In the lid of a laboratory instrument, a hand wheel turns this nut to move a stainless M10 x 1.5 left-hand screw up and down, while the screw pushes up on the nut with about 60 N in normal use and 180 N at worst. Heights are from the underside of a 3 mm steel plate with a 14 mm hole, in which the nut turns: the wheel's hub lies from 3.3 to 6.8 mm, with a bore of 14.1 mm and two flats 12.1 mm apart, and is held down by a circlip for a 14 mm shaft (groove 13.4 x 1.1 mm). The nut also ends the screw's travel, by stopping a bar below the plate at -2.7 mm and the screw's collar above it at 9.5 mm; 2,400 a year.

Brass C360 runs well against a stainless screw and turns quickly. Thread, bearing and end stops are all coaxial, so the nut is turned and tapped in one chucking; only the flats are milled.

The flange below the plate takes the push. At 18 mm across it bears on about 100 mm², or 1.8 MPa at 180 N. It is 2.7 mm thick, so its lower face is the bar's stop. The other end, at 9.5 mm, stops the collar, which makes the nut 12.2 mm long: eight turns of thread.

The barrel is 13.9 mm, a running fit in the plate. Flats 12 mm apart start at the hub's underside and drive the wheel; they leave 1 mm of wall over the thread. The circlip groove lies at 6.8 mm, directly above the hub.

The thread climbs at only 3 degrees, so the load cannot turn the wheel back.

The part in build123d (millimetres):

```python
"""Lead nut. The underside of the steel plate, from which the brief gives heights, lies at z = 199."""

from build123d import *

THICK = 3


def pair(a, b):
    return [(-a, b), (a, b)]


BLOCK_TOP = 157
PLATE_TOP = BLOCK_TOP + 11.3
LID_FRAME_Z = 199
LID_FRAME_TOP = LID_FRAME_Z + THICK
LEAD_D, LEAD, WHEEL_TURNS, NUT_D, NUT_FLATS, NUT_TOP = 10, 1.5, (-5, 2), 14, 12, 208.5  # M10 left-hand, so that clockwise lowers the screw
HUB_Z = LID_FRAME_TOP + 0.3
CIRCLIP_Z = HUB_Z + 3.5
CIRCLIP_GROOVE = (13.4, 1.1)
PLATEN = (130, 80, 5)
HANGER_L = 20
PLATEN_TOP = PLATE_TOP + PLATEN[2]
BAR_TOP = PLATEN_TOP + HANGER_L
BAR_TRAVEL = [LEAD * turns for turns in WHEEL_TURNS]  # lower and upper ends of the travel of the screw and its bar
CUT = Mode.SUBTRACT


def at_z(z):
    return Plane.XY.offset(z)


def pad(plane, size, depth, at=((0, 0),), r=0, taper=0, both=False, mode=Mode.ADD):
    """Sketches rectangles, with corners of radius r, and extrudes them."""
    with BuildSketch(plane) as sketch:
        with Locations(*at):
            if 2 * r == min(size):
                SlotOverall(max(size), min(size), rotation=90 * (size[1] > size[0]))
            elif r:
                RectangleRounded(*size, r)
            else:
                Rectangle(*size)
    extrude(sketch.sketch, depth, dir=plane.z_dir, taper=taper, both=both, mode=mode)


def spun(points, mode=Mode.ADD):
    """Revolves an outline of (radius, z) about the z axis."""
    with BuildSketch(Plane.XZ) as section:
        Polygon(*points, align=None)
    revolve(section.sketch, Axis.Z, mode=mode)


NUT_Z = (BAR_TOP + BAR_TRAVEL[1], NUT_TOP)
NUT_OUTLINE = [(9, NUT_Z[0]), (9, LID_FRAME_Z), (NUT_D / 2 - 0.05, LID_FRAME_Z), (NUT_D / 2 - 0.05, NUT_TOP - 0.3), (NUT_D / 2 - 0.35, NUT_TOP)]
NUT_GROOVE = (CIRCLIP_GROOVE[0] / 2, CIRCLIP_Z, CIRCLIP_Z + CIRCLIP_GROOVE[1])


def groove(r, low, high):
    spun([(r, low), (LEAD_D, low), (LEAD_D, high), (r, high)], CUT)


with BuildPart() as nut:
    spun(NUT_OUTLINE + [(LEAD_D / 2, z) for z in reversed(NUT_Z)])
    groove(*NUT_GROOVE)
    pad(at_z(HUB_Z), (4, NUT_D), NUT_TOP - HUB_Z, pair(NUT_FLATS / 2 + 2, 0), mode=CUT)  # the wheel drives by these flats

result = nut.part
```
